Inside a robot's hollow elbow, the arm's wiring plugs into the forearm's. Please design the support for that socket.

Heights are measured down from the elbow's ceiling, sideways from its mid-plane. The ceiling is 11 mm of cast aluminium and can be drilled from above. A hand opening 56 mm wide ends just behind the support, and the support must go in through it.

- Socket: body 44 × 22 mm, long side upright, centred 38 mm down on the mid-plane. It goes through the support from the rear, and its flange takes two M4, 58 mm apart.
- On the front face, a small cable bracket takes two M4, 43 and 61 mm down and 22.3 mm to one side. Its foot ends 27.3 mm from the mid-plane.

Allow 150 N of push when someone plugs in. One per robot, 400 robots a year.

Both neighbours want threads, and no nut can be reached once the elbow is closed. An 8 mm plate of 6061-T6 gives M4 two diameters of thread. It is cut by laser, then tapped in a jig and anodised.

The plate hangs from the ceiling by its top edge, where two M4 holes 30 mm apart are tapped 11 mm deep. A bent foot would take room at the hand opening. Pushing the plug in gives 150 N × 38 mm = 5.7 N m. On a lever of half the thickness, 4 mm, that is 1.4 kN shared by two screws, which M4 bears.

The window is 44.6 × 22.6 mm, 0.3 mm larger all round than the socket. The plate is 74 mm tall and 49.5 mm wide, so it passes the 56 mm opening. It is lopsided: 22 mm on the plain side, and 27.5 mm on the side that carries the cable bracket.

The part in build123d (millimetres):

```python
"""Junction plate.

The origin is the socket's centre on the front face, 38 mm below the ceiling. X runs up, Y from the mid-plane toward the cable bracket's side, and Z to the rear.
"""

import math
from collections import namedtuple
from build123d import *

ELBOW_OFFSET = 65
LEAD_IN = 0.5
PITCH = {3: 0.5, 4: 0.7, 5: 0.8, 6: 1, 8: 1.25, 10: 1.5, 12: 1.75, 16: 1.5}  # M16 is the fine thread of a cable gland
CLEAR = {3: 3.4, 4: 4.5, 5: 5.5, 6: 6.6, 8: 9, 10: 11, 12: 13.5}
AHEAD = (1, 0, 0)
BACK = (-1, 0, 0)
UP = (0, 0, 1)
Cut = namedtuple("Cut", "kind d depth way points above cored", defaults=(0, 0))
Facing = namedtuple("Facing", "plane outline above")
Spigot = namedtuple("Spigot", "d depth way at clear")
Slot = namedtuple("Slot", "width depth way ends")


def circle_of(pcd, count, first=None):
    first = 180 / count if first is None else first
    return [(pcd / 2 * math.cos(t), pcd / 2 * math.sin(t)) for t in (math.radians(first + 360 * k / count) for k in range(count))]


def corners(u, v, about=(0, 0)):
    return [(about[0] + a * u, about[1] + b * v) for a, b in ((1, -1), (1, 1), (-1, 1), (-1, -1))]


def oblong(u0, u1, v0, v1, r):
    return [(u, v, r) for u, v in corners((u1 - u0) / 2 - r, (v1 - v0) / 2 - r, ((u0 + u1) / 2, (v0 + v1) / 2))]


def at_z(z, spots=((0, 0),)):
    return [(u, v, z) for u, v in spots]


Plug = namedtuple("Plug", "name wide long")  # no plug fits another kind's socket
PLUG_LARGE = Plug("Large plug", 22, 12)
PLUG_MEDIUM = Plug("Medium plug", 16, 10)
PLUG_SMALL = Plug("Small plug", 12, 8)
Motor = namedtuple("Motor", "name frame length flange pilot pcd screw shaft reach torque peak grams lead plug")
SERVO_1500 = Motor("1500 W", 90, 158, 10, 80, 100, 6, 19, 40, 4.8, 14.3, 4700, 10, PLUG_LARGE)
SERVO_750 = Motor("750 W", 80, 128, 10, 70, 90, 6, 19, 40, 2.4, 7.2, 2900, 7, PLUG_MEDIUM)
SERVO_200 = Motor("200 W", 60, 102, 8, 50, 70, 5, 14, 25, 0.64, 1.9, 1200, 6, PLUG_SMALL)
Plate = namedtuple("Plate", "motor thick outline slots screw slant", defaults=(0,))  # the belt runs toward the joint, `slant` degrees above x
SLOT_TRAVEL = 4
J2_BELT_SLANT = 60
PLATES = {
    "J1": Plate(SERVO_1500, 8, oblong(-46, 46, -68, 68, 8), corners(30, 57), 6),
    "J2": Plate(SERVO_1500, 6, oblong(-65, 65, -46, 46, 14), corners(55, 22), 6, J2_BELT_SLANT),
    "J3": Plate(SERVO_750, 6, [(53, -32, 9), (53, 32, 9), (-32, 32, 9), (-50, 0, 10), (-32, -32, 9)], [(52, -30), (52, 30), (-50, 0)], 6),
    "J5": Plate(SERVO_200, 6, oblong(-49, 49, -33, 33, 6), corners(40, 22), 4),
}
WAIST_STOP_THICK = 10
SLIDE_OUTER = 165
WAIST_STOP_SCREWS = [(185, v) for v in (-42, -18, 6, 30, 54)]
WAIST_STOP_PLATE = [(SLIDE_OUTER + 3.5, -55, 3), (*WAIST_STOP_SCREWS[0], 13), (*WAIST_STOP_SCREWS[-1], 13), (SLIDE_OUTER + 3.5, 67, 3)]  # holds the slide's lip down
BOTTOM_PLATE, BOTTOM_SCREWS = oblong(-71, 71, -74, 336, 10), [(x, y) for x in (-64, 64) for y in (-60, 67, 195, 322)]
PANEL, PANEL_THICK, PANEL_SCREWS = oblong(-102, 102, -70, 70, 8), 4, [(u, v) for u in (-94, 0, 94) for v in (-63, 63)]
SHEET = 2
Clip = namedtuple("Clip", "name bore beside high")  # where the bundle's middle lies from the screw's seat
CLIP_SMALL = Clip("Small harness clip", 16, 16, 11)
Angle = namedtuple("Angle", "foot leg screws nut")  # a bent bracket for a clip: its two lengths, and the holes in each, from its outer corner
ANGLES = {"Elbow clip bracket": Angle(16, 57, [(11, -9), (11, 9)], (50, 8)), "Forearm clip bracket": Angle(28, 29, [(23, -9), (23, 9)], (22, -8))}
ELBOW_LID, ELBOW_LID_SCREWS = oblong(-36, 150, -42, 42, 12), [(x, y) for x in (-27, 57, 141) for y in (-35, 35)]
ELBOW_CEILING, JUNCTION_THICK = 125, 8
JUNCTION = Plane((144, 0, 87), UP, BACK)  # where the forearm's harness is plugged to the arm's
JUNCTION_SCREWS = [(JUNCTION.origin.X - JUNCTION_THICK / 2, y) for y in (-15, 15)]
ELBOW_ANGLE = Vector(JUNCTION.origin.X, CLIP_SMALL.high + 0.3, ELBOW_OFFSET + CLIP_SMALL.beside / 2)  # on the junction plate's front face
SERVICE_PLATE, SERVICE_SCREWS = oblong(-44, 44, -38, 38, 8), corners(37, 31)
Socket = namedtuple("Socket", "long wide")  # half sizes of the part behind the flange
SOCKET_LARGE = Socket(31, 17)
SOCKET_SMALL = Socket(22, 11)
SOCKETS = {"Power socket": (SOCKET_LARGE, (-46, -33)), "Signal socket": (SOCKET_SMALL, (54, -41))}  # on the panel
AIR_INLETS, EARTH_AT = [(8.5, -44), (8.5, -24)], (-81, 4)  # on the panel
AIR_OUTLETS, HAND_SOCKET = [(-21, -15.5), (-21, 15.5)], (-21, 0)  # on the forearm's service plate
Board = namedtuple("Board", "long wide at holes cells", defaults=((),))
BATTERY_BOARD, SIGNAL_BOARD = Board(150, 56, (0, 23), corners(70.5, 23.5), corners(30, 13, (-6, 0))), Board(38, 48, (11, 0), corners(15, 20))
HEAD_BACK = 102
HEAD_PLATE = 10
HEAD_FRONT = 321
HEAD_HIGH = 302
HEAD_SHEET = 2
HEAD_DECK = 12
SPINDLE_AT = 294
LANTERN_D = 30
GAUGE_POSTS = corners(17, 32, (SPINDLE_AT, 0))
GAUGE_SCREWS = corners(16, 16)
GAUGE_PLATE_FRONT = 24
SENSOR_AT = SPINDLE_AT - 24
SENSOR_SCREWS = [(-3.5, -14), (-3.5, 14)]
KEEPERS, CAP_THICK = [(SPINDLE_AT, -23), (SPINDLE_AT, 23)], 3
DECK_SCREWS_Y, CASE_SCREWS_Y, DOOR_SCREWS_X = (-35, 35), (-44, 44), (140, 290)


def half_section(points):
    """The sketch of a turned shape, from (radius, z) corners."""
    return Face(Wire.make_polygon([(r, 0, z) for r, z in points]))


def turned(points, plane=Plane.XY, blends=()):
    """A body of revolution about the plane's normal; blends: (index of a corner, radius)."""
    sketch = half_section(points)
    for k, radius in blends:
        sketch = sketch.fillet_2d(radius, [sketch.vertices().sort_by_distance((points[k][0], 0, points[k][1]))[0]])
    return plane * Solid.revolve(sketch, 360, Axis.Z)


def outline(circles, inset=0.0):
    """The sketch inside a band laid anticlockwise round circles (u, v, radius)."""
    rounds = [(Vector(u, v), r - inset) for u, v, r in circles]
    normals = [math.atan2((b - a).Y, (b - a).X) - math.acos((ra - rb) / (b - a).length) for (a, ra), (b, rb) in zip(rounds, rounds[1:] + rounds[:1])]
    on = lambda k, turn: rounds[k % len(rounds)][0] + Vector(math.cos(turn), math.sin(turn)) * rounds[k % len(rounds)][1]
    edges = []
    for k, leaves in enumerate(normals):
        meets = normals[k - 1]
        edges.append(Edge.make_three_point_arc(on(k, meets), on(k, meets + (leaves - meets) % math.tau / 2), on(k, leaves)))
        edges.append(Edge.make_line(on(k, leaves), on(k + 1, leaves)))
    return Face(Wire(edges))


def cutter(cut):
    """What one cut takes away, from z = 0 down."""
    r, deep = cut.d / 2, cut.depth
    if cut.kind == "tap":
        core, drilled = r - PITCH[cut.d] / 2, deep + 3 * PITCH[cut.d]
        return turned([(0, cut.above), (r, cut.above), (r, -deep), (core, -deep), (core, -drilled), (0, -drilled - core * 0.364)])
    if cut.kind == "ream":
        return turned([(0, cut.above), (r, cut.above), (r, -deep), (r - 0.1, -deep), (r - 0.1, -deep - 1), (0, -deep - 1 - (r - 0.1) * 0.364)])
    if cut.kind == "blind":
        return turned([(0, cut.above), (r, cut.above), (r, -deep), (0, -deep - r * 0.6)])
    if cut.kind == "fit":
        return turned([(0, 0), (r + LEAD_IN, 0), (r, -LEAD_IN), (r, -deep), (0, -deep)])
    return turned([(0, cut.above), (r, cut.above), (r, -deep), (0, -deep)])


def machine(cuts):
    """Takes faces, seats and holes out of the piece that is being built."""
    for cut in cuts:
        if isinstance(cut, Facing):
            extrude(cut.plane * outline(cut.outline), cut.above + 0.5, dir=cut.plane.z_dir, mode=Mode.SUBTRACT)
        elif isinstance(cut, Slot):
            a, b = map(Vector, cut.ends)
            sketch = Plane(a, b - a, cut.way) * outline([(0, 0, cut.width / 2), ((b - a).length, 0, cut.width / 2)])
            extrude(sketch, cut.depth, dir=-Vector(cut.way), mode=Mode.SUBTRACT)
        elif isinstance(cut, Spigot):
            r = cut.d / 2
            waste = [(r - LEAD_IN, 0), (r, -LEAD_IN), (r, -cut.depth), (cut.clear / 2, -cut.depth), (cut.clear / 2, 0)]
            add(turned(waste, Plane(cut.at, z_dir=cut.way)), mode=Mode.SUBTRACT)
        else:
            tool = cutter(cut)
            add([Plane(p, z_dir=cut.way) * tool for p in cut.points], mode=Mode.SUBTRACT)


Flat = namedtuple("Flat", "outline thick holes windows cuts", defaults=((), ()))


def sized(spots, d):
    return [(u, v, d) for u, v in spots]


def board_spots(board):
    return [(board.at[0] + u, board.at[1] + v) for u, v in board.holes]


def motor_plate(joint):
    plate = PLATES[joint]
    motor, (du, dv) = plate.motor, circle_of(SLOT_TRAVEL, 1, plate.slant)[0]
    slots = [[(u - du, v - dv, CLEAR[plate.screw] / 2), (u + du, v + dv, CLEAR[plate.screw] / 2)] for u, v in plate.slots]
    return Flat(plate.outline, plate.thick, [(0, 0, motor.pilot + 0.3)], slots, [Cut("thread", motor.screw, plate.thick, UP, at_z(plate.thick, circle_of(motor.pcd, 4)))])


def socket_screws(socket, at=(0, 0)):
    return [(at[0] + way * (socket.long + 7), at[1]) for way in (-1, 1)]


def socket_outline(socket, more_long, more_wide, r, at=(0, 0)):
    return [(u, v, r) for u, v in corners(socket.long + more_long - r, socket.wide + more_wide - r, at)]


SOCKET_SCREWS = [spot for socket in SOCKETS.values() for spot in socket_screws(*socket)]
JUNCTION_TOP = ELBOW_CEILING - JUNCTION.origin.Z
ANGLE_THREADS = [(ELBOW_ANGLE.Z - JUNCTION.origin.Z + z, ELBOW_ANGLE.Y + y) for y, z in ANGLES["Elbow clip bracket"].screws]
FLATS = {
    **{f"{joint} motor plate": motor_plate(joint) for joint in PLATES},
    "Bottom plate": Flat(BOTTOM_PLATE, SHEET, sized(BOTTOM_SCREWS, CLEAR[4])),
    "Connector panel": Flat(PANEL, PANEL_THICK, sized(PANEL_SCREWS, CLEAR[4]) + sized(AIR_INLETS, 12.3) + sized(board_spots(BATTERY_BOARD), 4.2),
                            [socket_outline(socket, 0.3, 0.3, 2, at) for socket, at in SOCKETS.values()], [Cut("thread", 4, PANEL_THICK, UP, at_z(PANEL_THICK, [*SOCKET_SCREWS, EARTH_AT]))]),
    "Elbow lid": Flat(ELBOW_LID, SHEET, sized(ELBOW_LID_SCREWS, CLEAR[4])),
    "Service plate": Flat(SERVICE_PLATE, SHEET, sized(SERVICE_SCREWS, CLEAR[4]) + sized(AIR_OUTLETS, 12.3) + sized([HAND_SOCKET], 8.3) + sized(board_spots(SIGNAL_BOARD), 4.2)),
    "Gauge motor plate": Flat(oblong(SENSOR_AT - 10, SPINDLE_AT + GAUGE_PLATE_FRONT, -39, 39, 5), 4, [(SPINDLE_AT, 0, LANTERN_D + 0.4), *sized(GAUGE_POSTS, CLEAR[4])], (),
                              [Cut("thread", 3, 4, UP, [(SPINDLE_AT + u, v, 4) for u, v in GAUGE_SCREWS]),
                               Cut("drill", CLEAR[3], 4, UP, [(SENSOR_AT + u, v, 4) for u, v in SENSOR_SCREWS])]),
    "Bearing cap": Flat([(*KEEPERS[0], 5.5), (SPINDLE_AT + 1, 0, 18), (*KEEPERS[1], 5.5), (SPINDLE_AT - 1, 0, 18)], CAP_THICK, [(SPINDLE_AT, 0, 27), *sized(KEEPERS, CLEAR[4])]),
    "Waist stop plate": Flat(WAIST_STOP_PLATE, WAIST_STOP_THICK, sized(WAIST_STOP_SCREWS, CLEAR[10])),
    "Junction plate": Flat(oblong(-36, JUNCTION_TOP, -22, 27.5, 2), JUNCTION_THICK, (), [socket_outline(SOCKET_SMALL, 0.3, 0.3, 2)], [
        Cut("thread", 4, JUNCTION_THICK, UP, at_z(JUNCTION_THICK, socket_screws(SOCKET_SMALL) + ANGLE_THREADS)),
        Cut("tap", 4, 11, AHEAD, [(JUNCTION_TOP, y, JUNCTION_THICK / 2) for _, y in JUNCTION_SCREWS])]),
}
CASE_START = HEAD_BACK + HEAD_PLATE
DECK_MIDDLE = (HEAD_HIGH - HEAD_DECK) / 2
HEAD_FRAME_SCREWS, CASE_SCREWS, DOOR_SCREWS = ([(u, z) for u in row for z in (-DECK_MIDDLE, DECK_MIDDLE)] for row in (DECK_SCREWS_Y, CASE_SCREWS_Y, DOOR_SCREWS_X))
FLATS["Head door"] = Flat(oblong(CASE_START + 0.3, HEAD_FRONT - HEAD_SHEET - 0.3, -HEAD_HIGH / 2, HEAD_HIGH / 2, 1), HEAD_SHEET, sized(DOOR_SCREWS, CLEAR[4]))
flat = FLATS["Junction plate"]

with BuildPart() as plate:
    extrude(outline(flat.outline), flat.thick, dir=UP)
    for u, v, d in flat.holes:
        with Locations((u, v, flat.thick)):
            Hole(d / 2, flat.thick)
    for window in flat.windows:
        extrude(outline(window), flat.thick, dir=UP, mode=Mode.SUBTRACT)
    machine(flat.cuts)

result = plate.part
```
